The open end of a 90 mm hydraulic cylinder needs a screwed end piece that guides the rod and keeps oil in and grit out.

Distances run inward from the tube's end face.
- The tube has a 105 mm outside and an M95 × 2 thread for the first 21 mm. A thread relief follows to 26 mm, then a lead-in that narrows from 92 mm to the 90 mm bore at 29 mm.
- An 8 mm oil port enters the bore at 44 mm and must stay open.
- The cylinder shuts a grab, and its piston comes up to 52 mm when new blades meet. As the blades wear it comes further, until this end piece stops it.
- The chromed rod is 50 mm.
- Outside the tube, the rod's eye comes within 13 mm of the end face.
- Seals to house: a 50 × 60 × 8 rod seal, a 50 × 58 wiper and an 84.5 × 3 O-ring with a back-up ring.
- Pressure is 250 bar on the inner end.
- It must come out for resealing in a workshop.
- 120 a year.

Cast iron runs well against chrome, so the 50 mm bore guides the rod directly and needs no separate guide rings. Apart from the spanner holes, everything is round and turned from bar.

The gland reaches 46 mm into the tube, which leaves about 6 mm to the piston while the blades are new. Its last 6 mm is a 72 mm nose, so oil can pass round it to the port. The O-ring groove comes next, inboard of the thread relief, and keeps pressure off the thread.

At 250 bar the oil's end load is 25 × π/4 × (90² − 50²) = 110 kN. Once worn blades let the piston land on the nose, the load rises to the piston's full push, 25 × π/4 × 90² = 159 kN. The M95 × 2 thread takes it: over 15 mm of full thread the shear is 159,000 / (0.75 × π × 92.8 × 15) = 48 MPa, which is low for cast iron.

The rod seal sits in a closed groove 8.5 mm wide. The wiper's groove opens through a 55.5 mm mouth at the outer end. A 10 mm flange stops against the tube and stays short of the eye. Four 6 mm holes take a pin spanner.

CAD program (CadQuery, mm):

```python
"""Gland. z runs outward from the nose's inner end; the tube's end face lies at z = 46."""

from math import dist
import cadquery as cq

BORE_D = 90
BARREL_D = 105
ROD_D = 50
GLAND_THREAD = 95
GLAND_THREAD_L = 21
GLAND_NOSE, GLAND_BODY, GLAND_FLANGE = 6, 40, 10   # the piston stays 6 short of the nose as new blades meet
GLAND_L = GLAND_NOSE + GLAND_BODY + GLAND_FLANGE
BACKUP_T = 1.4                         # a back-up ring lies behind the gland's O-ring
GLAND_ORING, ROD_SEAL_GROOVE = (10, 4 + BACKUP_T, 85.2), (34, 8.5, 60)
WIPER_GROOVE, WIPER_MOUTH = (49, 5, 58), 55.5      # housing to ISO 6195, type A
GLAND_HOLES, GLAND_HOLE_D, GLAND_HOLE_DEPTH = (41, 45, 360, 4), 6, 6


def chamfered(corners):
    """The points of a profile (r, z); a third number is the chamfer at that corner."""
    points = []
    for before, here, after in zip(corners[-1:] + corners, corners, corners[1:] + corners[:1]):
        if len(here) != 3:
            points.append(here)
            continue
        for other in (before, after):
            share = here[2] / dist(here[:2], other[:2])
            points.append((here[0] + share * (other[0] - here[0]), here[1] + share * (other[1] - here[1])))
    return points


def groove(z, width, d_a, d_b):
    """A ring-shaped groove between two diameters."""
    return cq.Workplane("XY", origin=(0, 0, z)).circle(d_b / 2).circle(d_a / 2).extrude(width)


GLAND_SEAT, GLAND_NOSE_D = GLAND_NOSE + GLAND_BODY, 72
GLAND_RELIEF = (GLAND_SEAT - 4, 4, GLAND_THREAD - 3)
GLAND_PROFILE = [(ROD_D / 2, 0, 1), (GLAND_NOSE_D / 2, 0, 1), (GLAND_NOSE_D / 2, GLAND_NOSE), (BORE_D / 2 - 0.04, GLAND_NOSE, 1), (BORE_D / 2 - 0.04, GLAND_SEAT - GLAND_THREAD_L),
                 (GLAND_THREAD / 2, GLAND_SEAT - GLAND_THREAD_L, 1.5), (GLAND_THREAD / 2, GLAND_SEAT), (BARREL_D / 2, GLAND_SEAT), (BARREL_D / 2, GLAND_L, 1.5),
                 (WIPER_MOUTH / 2, GLAND_L, 0.5), (WIPER_MOUTH / 2, WIPER_GROOVE[0]), (ROD_D / 2, WIPER_GROOVE[0])]

gland = (
    cq.Workplane("XZ")
    .polyline(chamfered(GLAND_PROFILE))
    .close()
    .revolve(360, (0, 0, 0), (0, 1, 0))
    .cut(groove(*GLAND_ORING, BORE_D))
    .cut(groove(*GLAND_RELIEF, GLAND_THREAD))
)
for z, width, floor in (ROD_SEAL_GROOVE, WIPER_GROOVE):
    gland = gland.cut(groove(z, width, ROD_D, floor))

gland = (
    gland.faces(">Z")
    .workplane(origin=(0, 0, GLAND_L))
    .polarArray(*GLAND_HOLES)
    .hole(GLAND_HOLE_D, GLAND_HOLE_DEPTH)
)

result = gland
```
